A gearhead is screwed to the outside of a gear case, and its pinion meshes with an idler inside. As assembled the mesh has 0.16 mm of play; the fitter must be able to bring it to 0.02 mm, with the case open, and lock it. This part centres the gearhead and does the setting.

- Gearhead: a 64 mm spigot, 8 mm long. Its screws are slack during setting. They are eight M8, tightened from inside the case, on a 92 mm circle round the pinion's axis: four on each side, up to 34° from square to the line to the idler.
- Case: a 70 mm bore. Its inner floor is 19 mm from the gearhead's face. The bore's centre is 1.5 mm beside the pinion's, square to the line to the idler: to the left, seen from inside the case with the idler at the top.
- An M6 thread in the floor is 45 mm from the bore's centre, 10° round from the point opposite the idler, to the right in the same view.
- A 54 mm pinion hub turns in the mouth of the bore. The teeth, 76 mm across, start 5 mm above the floor.
- Round the bore the floor is clear to 106 mm, but for the 15 mm counterbores of the gearhead's screws, which must stay within reach.
- Teeth have a 20° pressure angle.

To lose 0.14 mm of play, the pinion must move 0.14 / (2 × tan 20°) = 0.19 mm toward the idler. A ring with its inner bore 1.5 mm off centre does that in a turn of about 7°.

The ring is turned from 42CrMo4 tube, 69.98 mm outside, to slip in the case. The 64 mm bore is then cut off centre, 9 mm deep. The wall beside the spigot is 1.5 mm at its thinnest, which is enough because the gearhead's own screws carry the load. But at the foot the bore's 1 mm lead-in, as drawn, leaves an edge of only 0.2 mm, which would burr or chip; the lead-in must be cut to 0.5 mm, which leaves 0.7 mm, before the ring is made. Above that, a 60 mm bore clears the pinion's hub.

A 3 mm flange rests on the floor, 2 mm below the teeth. To leave the gearhead's screws free, it is cut back to a collar, except for a tab on the side away from the idler. The tab has a curved slot for the M6 lock screw, 12° each way from its middle, so the ring can turn 22° in the closing direction. Two 4 mm holes take a pin wrench.

The model, in build123d:

```python
"""Setting ring. The origin is the centre of the case's bore, level with the inner floor; z points into the case, y to the idler, x to the pinion's side.
GEARHEAD_FACE and RING_FLOOR are heights from the joint face of the case's cover."""

import math
from collections import namedtuple
from build123d import *

FLIP = Rot(180, 0, 0)
Metric = namedtuple("Metric", "pitch core clear head spot key")
M = {3: Metric(0.5, 2.5, 3.4, 5.5, 6.5, 2.5), 4: Metric(0.7, 3.3, 4.5, 7, 8, 3), 6: Metric(1, 5, 6.6, 10, 11, 5),
     8: Metric(1.25, 6.8, 9, 13, 15, 6), 10: Metric(1.5, 8.5, 11, 16, 18, 8), 12: Metric(1.75, 10.2, 13.5, 18, 20, 10),
     16: Metric(2, 14, 17.5, 24, 26, 14), 20: Metric(2.5, 17.5, 22, 30, 33, 17)}
Seat = namedtuple("Seat", "place d depth kind", defaults=("bore",))
FITS = ("bore", "pilot")
Drilling = namedtuple("Drilling", "place d depth spot thread reamed", defaults=(None, None, False))


def polar(radius, angle):
    return radius * math.cos(math.radians(angle)), radius * math.sin(math.radians(angle))


def spots(place, points):
    return [place * Pos(*point) for point in points]


def circle(place, pcd, angles, flat=math.inf):
    """Places on a bolt circle, none further along x than flat; a count stands for even steps that straddle x."""
    angles = [(k + 0.5) * 360 / angles for k in range(angles)] if isinstance(angles, int) else angles
    return spots(place, [(min(u, flat), v) for u, v in (polar(pcd / 2, angle) for angle in angles)])


LEAD_IN = 1
GEARHEAD_SPIGOT = 64
RING_THROW = 1.5
GEARHEAD_FACE = -58
RING_FLOOR, RING_COLLAR, RING_TAB = -39, 37, (52, 48, 3)  # the collar's radius; the tab's reach, width and thickness
RING_LOCK = 45
RING_TRAVEL = 12
RING_FILLET = 5
RING_FOOT, RING_BORE_DEPTH = GEARHEAD_FACE + 0.5 - RING_FLOOR, 9
SETTING_RING = [(30, RING_FOOT), (34.7, RING_FOOT), (34.99, RING_FOOT + 0.6), (34.99, 0), (RING_TAB[0], 0), (RING_TAB[0], RING_TAB[2]), (30, RING_TAB[2])]
RING_BORE = Seat(Pos(RING_THROW, 0, RING_FOOT + RING_BORE_DEPTH) * FLIP, GEARHEAD_SPIGOT, RING_BORE_DEPTH)
WRENCH_HOLES = [Drilling(place, 4, RING_TAB[2] + 1) for place in circle(Pos(0, 0, RING_TAB[2]), 2 * RING_LOCK, (-115, -65))]


def outline(points, plane=Plane.XY):
    """A face through corners, each rounded by its third number."""
    ends = []
    for before, corner, after in zip(points[-1:] + points[:-1], points, points[1:] + points[:1]):
        at = Vector(*corner[:2])
        if len(corner) == 2:
            ends.append((at,))
            continue
        back, on = (Vector(*before[:2]) - at).normalized(), (Vector(*after[:2]) - at).normalized()
        half = math.radians(back.get_angle(on)) / 2
        leg, bulge = corner[2] / math.tan(half), corner[2] / math.sin(half) - corner[2]
        ends.append((at + back * leg, at + (back + on).normalized() * bulge, at + on * leg))
    return joined(ends, plane)


def joined(ends, plane):
    """A face through points and three-point arcs, with straights between them."""
    edges = []
    for this, following in zip(ends, ends[1:] + ends[:1]):
        if len(this) == 3:
            edges.append(Edge.make_three_point_arc(*this))
        edges.append(Edge.make_line(this[-1], following[0]))
    return plane * Face(Wire(edges))


def turned(profile, place=Pos()):
    return place * Solid.revolve(outline(profile, Plane.XZ), 360, Axis.Z)


def seat_cut(seat):
    r = seat.d / 2
    mouth = [(r, seat.depth - LEAD_IN), (r + LEAD_IN, seat.depth)] if seat.kind in FITS else [(r, seat.depth)]
    return turned([(0, 0), (r, 0), *mouth, (0, seat.depth)], seat.place)


def hole_cut(hole):
    r = hole.d / 2
    point = 0 if hole.d > 25 else r / math.tan(math.radians(59))
    steps = [(0, -hole.depth - point), (r, -hole.depth)]
    steps += [(r, -hole.thread[2]), (hole.thread[0] / 2, -hole.thread[2]), (hole.thread[0] / 2, 0)] if hole.thread else [(r, 0)]
    steps += [(hole.spot[0] / 2, 0), (hole.spot[0] / 2, hole.spot[1]), (0, hole.spot[1])] if hole.spot else [(0, 0)]
    return turned(steps, hole.place)


def machined(blank, seats=(), holes=()):
    with BuildPart() as piece:
        add(blank)
        for cuts in ([seat_cut(seat) for seat in seats], [hole_cut(hole) for hole in holes]):
            if cuts:
                add(cuts, mode=Mode.SUBTRACT)
    return piece.part


with BuildPart() as setting_ring:
    add(turned(SETTING_RING))
    with BuildSketch() as tab:
        Circle(RING_COLLAR)
        Rectangle(RING_TAB[1], 2 * RING_TAB[0], align=(Align.CENTER, Align.MAX))
        fillet(tab.vertices().group_by(Axis.Y)[1], RING_FILLET)
        SlotArc(Edge.make_circle(RING_LOCK, start_angle=270 - RING_TRAVEL, end_angle=270 + RING_TRAVEL), M[6].clear, mode=Mode.SUBTRACT)
    extrude(amount=1 - RING_FOOT, both=True, mode=Mode.INTERSECT)

result = machined(setting_ring.part, [RING_BORE], WRENCH_HOLES)
```
